Between the input and output windings of a control transformer lies one insulating layer, which keeps up to 550 V away from the control circuit.

- It goes over the finished input winding, which measures 94.0 × 123.4 mm outside with 17.8 mm corner radii.
- The coil former's flanges are 81.5 mm apart at their closest.
- The end turns of the input winding's outer layers stop 7.5 mm short of each flange; those of the output winding, laid on top, stop 3 mm short. Tape fills these margins level with the turns, so the insulating layer is carried across its full width.
- Creepage between the windings must be at least 8.2 mm, and the layer must pass a 4 kV test.
- It may take up to 1 mm of build on each side. Extra thickness also increases leakage, which lowers the output under load.
- One is needed per transformer, 5,000 a year.

The layer has to follow a rounded rectangle closely and have no open seam, so it is wound from a roll of film laminate directly on the input winding. No tool is needed, and several turns cover a flaw in any one of them.

The build is 0.8 mm. At 4 kV that is 5 kV/mm, to be proved by the test, and it stays inside the 1 mm allowed. The outside becomes 95.6 × 125.0 mm with 18.6 mm corners.

The full width of 81.5 mm matters as much as the thickness. Because the film takes all of it, a surface path must climb 7.5 mm to its edge, cross 0.8 mm and come down 3 mm. That makes 11.3 mm against the 8.2 mm required.

The part in CadQuery (millimetres):

```python
"""Barrier."""

import cadquery as cq

TUBE_W = 63.4
TUBE_L = 87.6
TUBE_R = 2.5
COIL_H = 81.5
BUILDS = {"Inner primary": 7.9, "Outer primary": 7.4, "Barrier": 0.8, "Inner secondary": 3.8,
          "Interlayer": 0.4, "Outer secondary": 3.8, "Outer wrap": 0.4}
LEAD_OUTS = {"Inner primary": 2.6, "Outer primary": 2.6}  # more at the rear head, where sleeved taps cross the turns
MARGINS = {"Outer primary": 7.5, "Inner secondary": 3, "Outer secondary": 3}


def stack(sizes):
    """Inner and outer running totals for each layer."""
    totals, outer = {}, 0
    for name in BUILDS:
        inner, outer = outer, outer + sizes.get(name, 0)
        totals[name] = (inner, outer)
    return totals


FACES = stack(BUILDS)
BULGES = stack(LEAD_OUTS)


def layer_top(name):
    return COIL_H / 2 - MARGINS.get(name, 0)


def coil_block(name, build, bulge):
    return (
        cq.Workplane("XY")
        .box(TUBE_W + 2 * build, TUBE_L + 2 * build + bulge, 2 * layer_top(name))
        .edges("|Z")
        .fillet(TUBE_R + build)
        .translate((0, bulge / 2, 0))
    )


name = "Barrier"

inner, outer = (coil_block(name, build, bulge) for build, bulge in zip(FACES[name], BULGES[name]))

result = outer.cut(inner)
```
